A wheel balancer has to know where its hand-spun shaft stands, to within 10 degrees, which way it turns and where a turn begins. This part sits on the shaft's rear end, a flat face 22 mm across with two M4 threads 11 mm apart, and interrupts the beams of two optical forks. The beams pass 28 mm from the shaft's axis and 7.6 mm from each other. The forks' circuit board lies 36 mm from the axis. The shaft turns at about 120 rpm in a damp workshop, and 600 machines a year need one each.

Steps well under 10 degrees are wanted, and the distance between the beams has to do the rest. With 64 pitches a step is 5.6 degrees, and at 28 mm radius one pitch measures 2.75 mm. The beams' 7.6 mm is then about 2.75 pitches, so the two signals run a quarter pitch apart and show the direction. One of the 64 teeth is left out, which marks the start of a turn.

Teeth are 1.4 mm wide, about half a pitch at the beams, so light and dark last equally long. They reach from 26 to 32 mm radius, which leaves 4 mm to the board.

The wheel is laser cut from 1 mm stainless sheet: the teeth are wider than the sheet is thick, so they cut cleanly, and without a coating nothing builds up on their edges. Two 4.2 mm holes take the M4 screws.

The part in CadQuery (millimetres):

```python
"""Toothed wheel. One tooth of the 64 is left out, to mark the start of a turn."""

import cadquery as cq

SIDES = (-1, 1)
DISC_D, DISC_T, DISC_ROOT, DISC_TEETH, DISC_SCREW = 64, 1, 52, 64, 5.5

pitch = 360 / DISC_TEETH

wheel = (
    cq.Workplane("XY")
    .circle(DISC_ROOT / 2)
    .extrude(DISC_T)
    .polarArray(DISC_ROOT / 2, pitch, pitch, DISC_TEETH - 1, fill=False)
    .rect(DISC_D - DISC_ROOT, 1.4)
    .extrude(DISC_T)
    .pushPoints([(s * DISC_SCREW, 0) for s in SIDES])
    .circle(4.2 / 2)
    .cutThruAll()
)

result = wheel
```
